One block must close a wrist motor and share out its gas at 0.67 MPa. Positions are x, y from the motor's axis; a fixed divider lies along +x, with 2 mm dowels at (15.4, −4) and (10.2, −4.8). The motor body has a counterbore, 39 mm across and 3 deep, and M2.5 threads at radius 21.5 and 0, 90, 210 and 270°. A rotor hub, 16 mm across, turns against the block, and a hollow 6 mm shaft end runs up its middle to 0.5 mm below the top; the thumb's 1.6 mm tube goes down into it from above, so the bore must be open there. On top stand two valves. The wrist valve has inlets at (11.45, 6.5) and (8.15, 6.5), with outlets 2.8 mm toward −y; each outlet serves one side of the divider. The thumb valve fills at (−9.35, 6.5), with its outlet at (−11.6, 4.8), and vents at (−11.4, 9.1), with its outlet at (−13.6, 7.4); filled gas must stay trapped. M2 screws hold the valves at (8.15, 16), (8.15, −3), (−1.86, 12.35) and (−16.84, 0.65). A lock needs gas from whichever wrist side is fed; its 1.6 mm tube goes down through the block at (−7.46, −20.49). Provide an M5 inlet and two M3 tube ports. It must pass a 49.6 mm ring. Twenty a year.

Separate fittings and pipes would not fit on a 50 mm drum, so the passages are drilled in one disc of 6061, turned to 49.5 mm with a spigot for the counterbore. The disc is 9 mm thick, because the drillings pass over and under each other: the shuttle's lies 3.4 mm below the top, the feed's at 4.5, the check's at 6 and that of the second wrist side at 6.8.

All come in from the rim, where screws close them. The three long ones go on at 1.5 mm after 20 mm.

Two drillings hold 2 mm rubber balls behind M4 plugs. One ball shuttles between the wrist's two sides and passes the fed one to the lock. The other is a check that traps the thumb's gas.

Valve inlets are 0.8 mm holes countersunk to 1.1 mm, as seats for the valves' own balls. Grooves take rings at spigot, hub and shaft end.

The part in FreeCAD (millimetres):

```python
"""Manifold. Its top face lies at z = 0; bearings are degrees from -y toward +x."""

import math
import FreeCAD as App
import Part
from FreeCAD import Vector

LEAD = 0.4  # lead-in chamfer
PITCH = {2: 0.4, 2.5: 0.45, 3: 0.5, 4: 0.7, 5: 0.8}  # ISO 261 coarse threads
GLAND_W, GLAND_DEEP = 1.3, 0.8  # groove for an O-ring of 1 mm cord, 20% squeeze
CLEAR_HOLE = 2.7  # for M2.5 screws
CSK_HEAD = 2.24  # ISO 10642 head over thread diameter
TWIST = 8  # degrees that the block stands turned on the motor body, from which the tube's bearing is counted
STUB_BORE = 6.3
STUB_D = 6
STUB_GLAND_W, STUB_GLAND_DEEP = 2, 1.2  # the stub runs free of its bore: an O-ring of 1.5 mm cord, squeezed 20%, follows the spigots' play
DRUM_D = 49.5
HUB_D = 16
RING_GROOVE = 1.8
RING_DEEP = 1.25
DOWELS, DOWEL_D, DOWEL_L, DOWEL_SEAT = [(15.4, -4), (10.2, -4.8)], 2, 5, 2.6
LID_T, LID_SPIGOT, LID_BORE, LID_PLAY, LID_SEAL_Z = 9, 3, 39, 0.05, 1.5  # the spigot's face seats on the chamber's rim
LID_SCREW_R, LID_SCREW_BEARINGS, STUB_SEAL_Z = 21.5, (0, 90, 180, 300), -8  # one screw out of step: the manifold fits one way only
VALVE_X, VALVE_Y, VALVE_PITCH, VALVE_TURNS = -0.6, 6.5, 17.5, (0, 128)
FEED_BEARING, FEED_Z, INLET_AT = 12, -4.5, 0.33  # the inlet lies that far along the feed drilling
STEP_AT, STEP_D = 20, 1.5  # long drillings go on narrower from that depth
B_PORT, B_WAY_Z, WAY_D, OUTLET_D, VENT_DEEP = Vector(12.6, -9.2, 0), -6.8, 1.2, 1, 0.6
SHUTTLE_Z, SHUTTLE_FROM, SHUTTLE_ROOM, SHUTTLE_TAP, SHUTTLE_ASIDE, SEAT_BORE = -3.4, 2.4, 4.3, 2.55, 2.2, 0.8
CHECK_Z = -6
CHECK_STEP = 6
CHECK_WAY = 2.5
CHECK_PAST = 0.9
CHECK_TAP = 5.6
CHECK_ASIDE = 1.6
PLUG_L, PLUG_SUNK = 3, 1
BALL_PLUG = 4
TUBE_HOLE = 1.8
TUBE_R = 21.8
TUBE_BEARING = -12
BALL_ROOM = 2.3
INLET_WAY = 0.8
INLET_SEAT = 1.1
CHANNELS_APART, OUTLET_Y = 3.3, 2.8
EAR_Y = 9.5
INLET = dict(thread=5, screwed=3, flats=7, hex_h=3.5, tail=2.5, tail_h=7, way=1.5)
NIPPLE = dict(thread=3, screwed=2.5, flats=4.5, hex_h=1.5, tail=1.4, tail_h=3, way=0.8)


def polar(r, bearing, z=0):
    return Vector(r * math.sin(math.radians(bearing)), -r * math.cos(math.radians(bearing)), z)


def turned_by(point, angle):
    return App.Rotation(Vector(0, 0, 1), angle).multVec(point)


LID_SCREWS = [polar(LID_SCREW_R, bearing) for bearing in LID_SCREW_BEARINGS]


def section(profile):
    """The half section of a turned piece."""
    points = [Vector(x, 0, z) for x, z in profile]
    return Part.Face(Part.makePolygon(points + points[:1]))


def groove(mouth, root, z, width=GLAND_W):
    """The profile points of a groove round height z, going up."""
    return [(mouth / 2, z - width / 2), (root / 2, z - width / 2), (root / 2, z + width / 2), (mouth / 2, z + width / 2)]


def hole(at, along, d, depth, **more):
    return dict(at=Vector(at), along=Vector(along).normalize(), d=d, depth=depth, **more)


def tapped(at, along, size, deep, depth=None, **more):
    """A hole tapped that deep, and drilled two pitches deeper unless its depth is given."""
    return hole(at, along, round(size - PITCH[size], 2), depth or deep + 2 * PITCH[size], tap=size, tap_depth=deep, **more)


def drill(part, holes):
    """Cuts holes into the part: drill points of 118 degrees, threads at their major diameter."""
    for h in holes:
        r, wide = h["d"] / 2, h.get("tap", h["d"]) / 2
        sink = h.get("countersink", 2 * wide) / 2
        wall = [(sink, -1)]
        if sink > wide:
            wall += [(sink, 0), (wide, sink - wide)]
        if wide > r:
            wall += [(wide, h["tap_depth"]), (r, h["tap_depth"])]
        wall.append((r, h["depth"]))
        shape = section([(0, -1), *wall, (0, h["depth"] + 0.6 * r)]).revolve(Vector(0, 0, 0), Vector(0, 0, 1), 360)
        shape.Placement = App.Placement(h["at"], App.Rotation(Vector(0, 0, 1), h["along"]))
        part = part.cut(shape)
    return part


def ring_groove():
    return ring(HUB_D, HUB_D - 2 * RING_GROOVE, RING_DEEP)


def ring(outer, bore, height):
    return Part.makeCylinder(outer / 2, height).cut(Part.makeCylinder(bore / 2, height))


LID_LOW = -LID_T - LID_SPIGOT
LID_SPIGOT_D = LID_BORE - LID_PLAY
LID_OUTSIDE = [(LID_SPIGOT_D / 2 - 0.15, LID_LOW), (LID_SPIGOT_D / 2, LID_LOW + LEAD), *groove(LID_SPIGOT_D, LID_BORE - 2 * GLAND_DEEP, LID_LOW + LID_SEAL_Z),
               (LID_SPIGOT_D / 2, LID_PLAY - LID_T), (DRUM_D / 2, LID_PLAY - LID_T), (DRUM_D / 2, 0)]
STUB_WAY = [(STUB_BORE / 2 + LEAD, LID_LOW), (STUB_BORE / 2, LID_LOW + LEAD), *groove(STUB_BORE, STUB_D + 2 * STUB_GLAND_DEEP, STUB_SEAL_Z, STUB_GLAND_W), (STUB_BORE / 2, 0)]
VALVES = [App.Placement(Vector(VALVE_X + side * VALVE_PITCH / 2, VALVE_Y, 0), App.Rotation(Vector(0, 0, 1), turn))
          for side, turn in zip((1, -1), VALVE_TURNS)]  # wrist, thumb
CHANNELS, EARS = [(CHANNELS_APART, 0), (0, 0)], [(0, EAR_Y), (0, -EAR_Y)]  # from a valve's centre, in its own axes: its inlets, and its screws


def under(valve, x, y):
    return VALVES[valve].multVec(Vector(x, y, 0))


A_IN, B_IN, THUMB_VENT_IN, THUMB_FILL_IN = [under(valve, *at) for valve in (0, 1) for at in CHANNELS]
A_OUT, B_OUT, THUMB_VENT_OUT, THUMB_FILL_OUT = [under(valve, x, y) for valve, y in ((0, -OUTLET_Y), (1, OUTLET_Y)) for x, _ in CHANNELS]
THUMB_VENT_END = under(1, CHANNELS_APART, EAR_Y + 2)


def cross_drilling(through, to, z, plug=2.5, beyond=0.5):
    """Drilled from the rim, through one point to a little beyond another, and tapped for its plug."""
    along = (to - through).normalize()
    start = through - along * (through.dot(along) + math.sqrt(through.dot(along) ** 2 + DRUM_D**2 / 4 - through.Length**2))
    return tapped(start + Vector(0, 0, z), along, plug, PLUG_SUNK + PLUG_L + 1, round((to - start).Length + beyond, 1))


def down(h, depth):
    return h["at"] + h["along"] * depth


def plan(point):
    return Vector(point.x, point.y, 0)


def step_down(h, d, end):
    """The narrower hole that goes on from a drilling's floor to that depth."""
    return hole(down(h, h["depth"] - 0.5), h["along"], d, round(end - h["depth"] + 0.5, 1))


FEED = cross_drilling(polar(DRUM_D / 2, FEED_BEARING), THUMB_FILL_IN, FEED_Z)
LONG_WAYS = [FEED, cross_drilling(A_IN, THUMB_FILL_IN, FEED_Z), cross_drilling(B_PORT, B_OUT, B_WAY_Z)]  # inlet to the thumb valve, on to the wrist valve, and from there to side B
GALLERIES = [{**h, "depth": STEP_AT} for h in LONG_WAYS]
GALLERY_ENDS = [step_down(h, STEP_D, whole["depth"]) for h, whole in zip(GALLERIES, LONG_WAYS)]
SHUTTLE_LINE = (A_OUT - B_PORT).normalize()
SHUTTLE = cross_drilling(B_PORT, B_PORT + SHUTTLE_LINE * SHUTTLE_FROM, SHUTTLE_Z, BALL_PLUG, 0)  # side B, the plug's seat, the ball, a second seat, side A
CHECK_WHOLE = cross_drilling(THUMB_VENT_IN, THUMB_VENT_IN + (THUMB_FILL_OUT - THUMB_VENT_IN).normalize() * CHECK_PAST, CHECK_Z, BALL_PLUG, 0)  # the thumb's gas, held in by the ball at its end
CHECK = {**CHECK_WHOLE, "depth": CHECK_STEP}
SHUTTLE_CHAMBER, CHECK_CHAMBER = step_down(SHUTTLE, BALL_ROOM, SHUTTLE["depth"] + SHUTTLE_ROOM), step_down(CHECK, CHECK_WAY, CHECK_WHOLE["depth"])
BALL_WAYS = [SHUTTLE, SHUTTLE_CHAMBER, CHECK, CHECK_CHAMBER, *[step_down(h, SEAT_BORE, (end - plan(h["at"])).Length) for h, end in ((SHUTTLE_CHAMBER, A_OUT), (CHECK_CHAMBER, THUMB_FILL_OUT))]]
INLET_XY = plan(down(FEED, INLET_AT * FEED["depth"]))
SHUTTLE_OUT = plan(down(SHUTTLE, SHUTTLE["depth"] + SHUTTLE_TAP)) + turned_by(SHUTTLE_LINE, -90) * SHUTTLE_ASIDE  # off the axis, so that the ball cannot shut it
THUMB_OUT = plan(down(CHECK, CHECK_TAP)) + turned_by(CHECK["along"], -90) * CHECK_ASIDE  # it opens the way past the plug's shoulder
INLET_SEATS = [hole(at, (0, 0, -1), INLET_WAY, -z - 0.5, countersink=INLET_SEAT) for at, z in ((A_IN, FEED_Z), (B_IN, FEED_Z), (THUMB_FILL_IN, FEED_Z), (THUMB_VENT_IN, CHECK_Z))]
LID_TOP_HOLES = [
    *[hole(at, (0, 0, -1), CLEAR_HOLE, LID_T + 0.5, countersink=2.5 * CSK_HEAD) for at in LID_SCREWS],
    hole(polar(TUBE_R, TUBE_BEARING - TWIST), (0, 0, -1), TUBE_HOLE, LID_T + 0.5, countersink=TUBE_HOLE + 2 * LEAD),
    tapped(INLET_XY, (0, 0, -1), INLET["thread"], 4.2, 5.6),
    *[tapped(at, (0, 0, -1), NIPPLE["thread"], 3.4, depth) for at, depth in ((SHUTTLE_OUT, 4.4), (THUMB_OUT, -CHECK_Z))],
    *[tapped(under(valve, *at), (0, 0, -1), 2, 3.7) for valve in (0, 1) for at in EARS],
    *INLET_SEATS,
    *[hole(at, (0, 0, -1), OUTLET_D, -z) for at, z in ((A_OUT, -LID_T), (B_OUT, B_WAY_Z), (THUMB_FILL_OUT, CHECK_Z))],
]
LID_DOWEL_HOLES = [hole((*at, LID_LOW), (0, 0, 1), DOWEL_D + 0.05, DOWEL_L - DOWEL_SEAT + 0.2) for at in DOWELS]
LID_UNDER_HOLES = [*[hole(at + Vector(0, 0, LID_LOW), (0, 0, 1), WAY_D, z - LID_LOW) for at, z in ((A_OUT, 1 - LID_T), (B_PORT, SHUTTLE_Z))], *LID_DOWEL_HOLES]

gland = ring_groove()
manifold = section(LID_OUTSIDE + STUB_WAY[::-1]).revolve(Vector(0, 0, 0), Vector(0, 0, 1), 360)
manifold = manifold.cut(gland.translated(Vector(0, 0, LID_LOW)))

# the thumb's spent gas leaves under its valve
ahead = (THUMB_VENT_END - THUMB_VENT_OUT).normalize() * (OUTLET_D / 2)
aside = turned_by(ahead, 90)
vent = Part.Wire([
    Part.LineSegment(THUMB_VENT_OUT - aside, THUMB_VENT_END - aside).toShape(),
    Part.Arc(THUMB_VENT_END - aside, THUMB_VENT_END + ahead, THUMB_VENT_END + aside).toShape(),
    Part.LineSegment(THUMB_VENT_END + aside, THUMB_VENT_OUT + aside).toShape(),
    Part.Arc(THUMB_VENT_OUT + aside, THUMB_VENT_OUT - ahead, THUMB_VENT_OUT - aside).toShape(),
])
vent = Part.Face(vent).extrude(Vector(0, 0, 2 * VENT_DEEP))
manifold = manifold.cut(vent.translated(Vector(0, 0, -VENT_DEEP)))

manifold = drill(manifold, LID_TOP_HOLES + LID_UNDER_HOLES + GALLERIES + GALLERY_ENDS + BALL_WAYS)

result = manifold.removeSplitter()
Part.show(result)
```
